A small lever under a hand plane's blade swings sideways to square the cutting edge. This part is its pivot, and 20,000 are needed a year.

Heights are from the floor of the channel the lever lies in.

- The floor is iron, 5.5 mm thick, with a 4.1 mm hole right through. The back can be reached during assembly.
- The lever is 1.5 mm thick with a 5.6 mm hole. It must swing 16.5 degrees each way and stay free for the life of the plane.
- The blade slides across the channel at a height of 3.2 mm and must not be touched.
- The thumb pushes with 50 N, 53.5 mm from the pivot. The lever's short arm works at 9.5 mm on the other side.
- The pivot is never taken apart.

The lever must stay free while the pivot is fixed for good, so this is a shouldered rivet. It is cold headed from soft C10C steel, and its tail is peened behind the iron.

The shoulder is 5.4 mm across and 1.7 mm high. It bottoms on the channel floor, so peening cannot pinch the 1.5 mm lever, which keeps 0.2 mm of end play. The 7.6 mm head overlaps the lever's hole by 1 mm all round. Shoulder and head reach 2.8 mm, which leaves 0.4 mm under the blade.

The short arm pushes with 50 x 53.5 / 9.5 = 282 N, so the pivot carries 282 + 50 = 332 N. On the 4 mm shank that is 26 MPa in shear.

CAD program (FreeCAD, mm):

```python
"""Lateral rivet. Shouldered, so that the lever stays free when the tail is peened behind the iron.

Drawn as set, with the tail already peened. It is headed with a straight 4 mm tail, about 9.4 mm long from the shoulder,
which fills the hole and forms the rear head.
"""

import FreeCAD as App
import Part
from FreeCAD import Vector

RIVET_D = 4
PLAY = 0.1
RIVET_PAD = 8.7
CHANNEL_DEPTH = 3.2
LATERAL_T = 1.5
RIVET_HEAD_D, RIVET_HEAD_T = 7.6, 1.1
SHOULDER_D, SHOULDER_H = 5.4, LATERAL_T + 2 * PLAY

PIVOT = [(RIVET_D / 2, 0), (SHOULDER_D / 2, 0), (SHOULDER_D / 2, SHOULDER_H), (RIVET_HEAD_D / 2, SHOULDER_H),
         (RIVET_HEAD_D / 2, SHOULDER_H + RIVET_HEAD_T), (0, SHOULDER_H + RIVET_HEAD_T)]

back = CHANNEL_DEPTH - RIVET_PAD


def edges_at(shape, z):
    return [e for e in shape.Edges if all(abs(v.Z - z) < 1e-5 for v in e.Vertexes)]


profile = [(0, back - RIVET_HEAD_T), (RIVET_HEAD_D / 2, back - RIVET_HEAD_T), (RIVET_HEAD_D / 2, back),
           (RIVET_D / 2, back), *PIVOT]
points = [Vector(x, 0, z) for x, z in profile]
face = Part.Face(Part.makePolygon(points + points[:1]))

result = face.revolve(Vector(0, 0, 0), Vector(0, 0, 1), 360)
result = result.makeFillet(1, edges_at(result, back - RIVET_HEAD_T))
result = result.makeFillet(0.6, edges_at(result, SHOULDER_H + RIVET_HEAD_T))

Part.show(result)
```
